Inner end of a drone's detachable right wing. It passes the wing's twist to the fuselage and holds plug and latches. 40 a year.

Datum, in mm: root seam (outboard positive), station aft of the nose, height over the chord plane.

- Two carbon sleeves start at the seam and run outboard: 22 diameter at station 533, height 6; 14 at station 612, height 5.
- Bonded between the skins, which leave heights −7.5 to 22 at station 574.
- The fuselage's face is at −0.15; a foam seal between needs 1.4.
- Floating power plug at station 574.5, height 7: flange 53 × 12.5, seat at 4.2, screws 47 apart, float 0.8 each way, D-shaped body and leads behind, 9.6 high, 40 wide on one long side and 36.6 on the other, with 3.2 corner radii.
- Latches at stations 492 and 643, in open-topped recesses 26 wide that run out to 53, floors at heights 15 and 5.5. Each has two 2.2 screws, at 25 and 41, and pulls 60 N.
- Twist 37 N m. Rain stands in the recesses.

The rib joins sleeves, skins, plug and latches in one piece, so I print it in PA12 powder. Most of it is a 2.5 mm web with a 1.4 mm rim for gluing to the skins. It starts 1.4 mm from the fuselage's face, for the seal.

The twist becomes a couple on the sleeves: 37 N m / 79 mm = 468 N. It has to pass the plug, right between them. There the rib is solid from skin to skin and 12.75 mm deep. The opening leaves a bar about 8 mm high above and below it. Corners of 6 mm radius shorten each bar's free length to 30 mm. Bending peaks at the bar's ends, and the aft end is only 7 mm high: 234 N × 15 mm / (9.8 × 7²/6) = 44 MPa, against roughly 48 at break. That is the tightest spot, with less than a tenth in hand for the rib alone. The 0.9 mm ASA skin glued over each bar is about as stiff as PA12; it makes the section 7.9 mm high and brings the stress down to 34 MPa.

Bosses carry the sleeves for 15 mm, with a lead-in at the outer end. The latch recesses are boxes, open above and at the seam, with 1.4 mm floors, and their screws enter bosses beneath. The screws' tips come to 5.5 mm below the floor, so the pilots stop at 6 mm and the bosses reach 7.5 mm, which leaves 1.5 mm of closed end. Pilots 7 mm deep in bosses of 6.5 mm would be open below, and rain could seep past the threads into the wing. The plug's pocket is 0.9 mm larger all round than its flange, so that it can float.

CAD program (build123d, mm):

```python
"""Root rib right.

x is outboard from the aircraft's middle, with the root seam at x = 100; y is minus the station; z is the height over the chord plane.
"""

import math
from functools import cache
from build123d import *

SKIN = 0.9
WALL = 1.4
WEB = 2.5
BOND = 0.15
SEAT = 0.1  # glue line round tubes, pins and plugs
PLAY = 0.3  # between pieces that part in the field
CORNER = 2  # radius of a window's corners, unless another is given
PILOT = {2.2: 1.7, 2.9: 2.3}  # for tapping screws
GASKET, SQUEEZE = 2, 0.6  # foam seal against the fuselage: its thickness, and how much it is squeezed
ROOT_X = 100
ROOT_RIB_X = ROOT_X - PLAY / 2 + GASKET - SQUEEZE
WING_LE, WING_TE, LE_SWEEP, TE_SWEEP = 428, 716, 0.098, -0.037
WING_TIP = [(1100, 0, 0, 0, 1), (1125, 0, 0, 0, 1), (1160, 2, 2, 3, 1), (1190, 11, 6, 12, 0.95), (1215, 29, 12, 23, 0.85),
            (1235, 55, 19, 35, 0.65), (1245, 82, 24, 42, 0.4), (1250, 115, 27, 46, 0.15)]
SECTIONS = {"wing": (0.082, 0.036, 0.01), "tail": (0.046, 0.046, 0)}  # depth above and below the chord, rear camber
MAIN_TUBE, REAR_TUBE = (533, 6), (612, 5)  # station and height
ROOT_PLUGS = (574.5, 7)
ROOT_WEB, ROOT_WAY_R = (-10, 14), 6  # ends of the solid webs round these plugs, from the root seam, and the corners of the ways through them
LATCHES = ((492, 15), (643, 5.5))  # station, height of the recess floor
RECESS = (-10, 53, 26)  # inner and outer end from the root seam, width
TAIL_LE, TAIL_TE, TAIL_LE_SWEEP, TAIL_TE_SWEEP, APEX = 1129, 1322.5, 0.372, 0.128, 28
TAIL_TIP = [(300, 0, 0, 0, 1), (322, 0, 0, 0, 1), (338, 4, 2, 0, 1), (351, 21, 5, 0, 0.85), (361, 52, 8, 0, 0.55), (366, 88, 10, 0, 0.15)]
DSUB, DSUB_EARS, DSUB_MATED, DSUB_FLOAT = (53, 12.5, 0.9), 23.5, 8.2, 0.8  # D-sub 9W4: flange, its holes, from seat to seat, the plug's float
EAR_BOSS = 10  # behind the seat; the screws' pilots run right through, which lets the powder out
CUP_DEPTH = 14.5
CUT, KEEP = Mode.SUBTRACT, Mode.INTERSECT
X = Vector(1, 0, 0)
Y = Vector(0, 1, 0)


def at(x, s, z):
    return Vector(x, -s, z)


def facing(point, way, across=None):
    return Plane(point, x_dir=across, z_dir=way).location


def moved(place, places):
    return [place * p for p in places]


def block(x0=-2000, x1=2000, s0=-2000, s1=2000, z0=-500, z1=900):
    return Solid.make_box(x1 - x0, s1 - s0, z1 - z0, Plane((x0, -s1, z0)))


def slab(x0, x1, y0, y1, z0, z1):
    return block(x0, x1, -y1, -y0, z0, z1)


def rod(a, b, d):
    a, b = Vector(a), Vector(b)
    return Solid.make_cylinder(d / 2, (b - a).length, Plane(a, z_dir=b - a))


def rods(places, d, z0, z1):
    return [place * rod((0, 0, z0), (0, 0, z1), d) for place in places]


def boss(places, d, z0, z1):
    add(rods(places, d, z0, z1))


def drill(places, d, z0, z1):
    add(rods(places, d, z0, z1), mode=CUT)


def lead_in(places, d, z=0, size=0.5):
    """A chamfer at the mouth of bores that open toward +z."""
    add([place * Solid.make_cone(d / 2 - 0.1, d / 2 + size + 0.1, size + 0.2, Plane((0, 0, z - size - 0.1))) for place in places], mode=CUT)


def prism(face, z0, z1):
    return Solid.extrude(Pos(0, 0, z0) * face, (0, 0, z1 - z0))


def polygon(points, radius=0):
    face = Face(Wire.make_polygon([Vector(*p) for p in points]))
    face = face if face.normal_at().Z > 0 else -face
    return face.fillet_2d(radius, face.vertices()) if radius else face


def window(x0, x1, y0, y1, radius=CORNER):
    return polygon([(x0, y0), (x1, y0), (x1, y1), (x0, y1)], radius)


def spline(points, tangents=None):
    return Edge.make_spline(points, tangents, parameters=list(range(len(points))), scale=False)


def closed(*runs):
    """A wire of splines (lists of points) and corners (points), joined by lines."""
    runs = [run if isinstance(run, list) else [run] for run in runs]
    edges = []
    for run, following in zip(runs, runs[1:] + runs[:1]):
        if len(run) > 1:
            edges.append(spline(run))
        if (run[-1] - following[0]).length > 1e-6:
            edges.append(Edge.make_line(run[-1], following[0]))
    return Wire(edges)


def curve(rows, v):
    """The other columns at v, on smooth curves through the rows that never overshoot them."""
    steps = [b[0] - a[0] for a, b in zip(rows, rows[1:])]
    rates = [[(q - p) / h for p, q in zip(a[1:], b[1:])] for a, b, h in zip(rows, rows[1:], steps)]
    slopes = [rates[0], *([3 * (g + h) / ((2 * h + g) / p + (h + 2 * g) / q) if p * q > 0 else 0 for p, q in zip(a, b)]
                          for a, b, g, h in zip(rates, rates[1:], steps, steps[1:])), rates[-1]]
    k = min(sum(row[0] <= v for row in rows[1:]), len(steps) - 1)
    h, t = steps[k], (v - rows[k][0]) / steps[k]
    return [(1 + 2 * t) * (1 - t) ** 2 * a + t * (1 - t) ** 2 * h * p + t * t * (3 - 2 * t) * b + t * t * (t - 1) * h * q
            for a, b, p, q in zip(rows[k][1:], rows[k + 1][1:], slopes[k], slopes[k + 1])]


def handed(piece, side):
    return piece if side == "right" else piece.mirror(Plane.YZ)


def shares(first=0, last=1, count=12):
    """Shares of the chord, closer together at the nose."""
    a, b = math.acos(1 - first), math.acos(1 - last)
    return [round(1 - math.cos(a + (b - a) * k / count), 9) for k in range(count + 1)]


SPOTS = shares()


def naca(u):
    return 2.969 * math.sqrt(u) - 1.26 * u - 3.516 * u ** 2 + 2.843 * u ** 3 - 1.036 * u ** 4


def plan(surface, x):
    """Leading edge, trailing edge, rise and share of the thickness at x."""
    x = abs(x)
    if surface == "wing":
        front, rear, tip = WING_LE + LE_SWEEP * (x - ROOT_X), WING_TE + TE_SWEEP * (x - ROOT_X), WING_TIP
    else:
        front = TAIL_LE + TAIL_LE_SWEEP * (x + APEX * math.exp(-x / APEX))
        rear, tip = TAIL_TE + TAIL_TE_SWEEP * (x + APEX * math.exp(-x / APEX)), TAIL_TIP
    lead, trail, rise, share = curve(tip, max(x, tip[0][0]))
    return front + lead, rear + trail, rise, share


def foil_point(surface, x, u, side, grow=0):
    """A point on the inside of the upper (1) or lower (-1) skin at the share u of the chord, moved outward by grow."""
    front, rear, rise, share = plan(surface, x)
    sweep, _, climb, _ = ((b - a) for a, b in zip(plan(surface, x - 0.5), plan(surface, x + 0.5)))
    above, below, camber = SECTIONS[surface]
    nose = min(math.hypot(1, sweep), 3)
    chord = rear - front - SKIN * nose
    height = lambda v: BOND / 2 + chord * share * ((above if side > 0 else below) * naca(v) + side * camber * 4 * v * v * (1 - v))
    lean = math.atan((height(u + 1e-6) - height(u)) / 1e-6 / chord) if u else math.pi / 2
    return at(x, rear - (1 - u) * chord - grow * nose * math.sin(lean) * (u < 1), rise + side * (height(u) + grow * math.cos(lean) * math.hypot(1, climb)))


def foil(surface, x, side, grow=0, spots=SPOTS):
    return [foil_point(surface, x, u, side, grow) for u in spots]


def foil_heights(surface, x, s, grow=0):
    front, rear, *_ = plan(surface, x)
    return [foil_point(surface, x, (s - front - SKIN) / (rear - front - SKIN), side, grow).Z for side in (-1, 1)]


def room_section(surface, x, inset=BOND, first=0.012, last=0.95):
    spots = shares(first, last)
    return closed(foil(surface, x, 1, -inset, spots), foil(surface, x, -1, -inset, spots)[::-1])


@cache
def room(surface, x0, x1, inset=BOND, first=0.012, last=0.95):
    """The room between the skins."""
    return Solid.make_loft([room_section(surface, x0 + (x1 - x0) * k / 8, inset, first, last) for k in range(9)])


def recess():
    return window(RECESS[0], RECESS[1], -RECESS[2] / 2, RECESS[2] / 2, 3)


def plug_ears(seat, z=0):
    return [seat * Pos(x, 0, z) for x in (DSUB_EARS, -DSUB_EARS)]


def plug_room(grow=0):
    """Round a D-sub's flange, with its float."""
    a, b = (size / 2 + DSUB_FLOAT + SEAT + grow for size in DSUB[:2])
    return window(-a, a, -b, b, 1.5)


def root_web():
    """From sleeve to sleeve and from skin to skin: it carries the wing's twist past the plug."""
    return block(*(ROOT_X + x for x in ROOT_WEB), MAIN_TUBE[0], REAR_TUBE[0], *foil_heights("wing", ROOT_X, MAIN_TUBE[0], SKIN))


def cut_plug_seat(seat, corner=CORNER):
    """The way behind the seat is wide enough to pass the connector end on, with its leads."""
    add([seat * prism(plug_room(), 0, DSUB_MATED), seat * prism(window(-21, 21, -6.6, 6.6, corner), -CUP_DEPTH, 1)], mode=CUT)
    drill(plug_ears(seat), PILOT[2.2], -EAR_BOSS - SEAT, 1)


def spanwise(tube, x=0):
    return facing(at(x, *tube), X)


MATE = Pos(0, 0, DSUB_MATED) * Rot(0, 180, 0)  # from a socket's seat to its plug's
ROOT_SOCKET = facing(at(ROOT_X - 4, *ROOT_PLUGS), X, Y)
LATCH_PLACES = [Pos(ROOT_X, -s, z) for s, z in LATCHES]
LATCH_SCREWS = [Pos(x, 0, 1) for x in (25, 41)]


@cache
def make_root_rib(side="right"):
    if side == "left":
        return handed(make_root_rib(), side)
    face = ROOT_X + PLAY / 2
    tubes = ((spanwise(MAIN_TUBE), 22), (spanwise(REAR_TUBE), 14))
    with BuildPart() as rib:
        add(block(face, face + 10))
        add(room("wing", ROOT_RIB_X + WEB, ROOT_X + 12, BOND + WALL, 0.03, 0.85), mode=CUT)
        for place in LATCH_PLACES:
            add(place * slab(PLAY / 2, RECESS[1] + 2, -15, 15, -WALL, 30))
            boss(moved(place, LATCH_SCREWS), 6, -8.5, -1)
        for place, d in tubes:
            boss([place], d + 3, face, face + 16)
        add(root_web())
        add(room("wing", ROOT_X - 1, ROOT_X + 60), mode=KEEP)
        add(block(x1=ROOT_RIB_X), mode=CUT)  # room for the gasket
        for place, d in tubes:
            drill([place], d + SEAT, ROOT_X, face + 17)
            lead_in([place], d + SEAT, face + 16)
        add([place * prism(recess(), 0, 40) for place in LATCH_PLACES], mode=CUT)
        drill([place * screw for place in LATCH_PLACES for screw in LATCH_SCREWS], PILOT[2.2], -7, 0)  # blind, since rain stands in the recesses
        cut_plug_seat(ROOT_SOCKET * MATE, ROOT_WAY_R)
    return rib.part


result = make_root_rib()
```
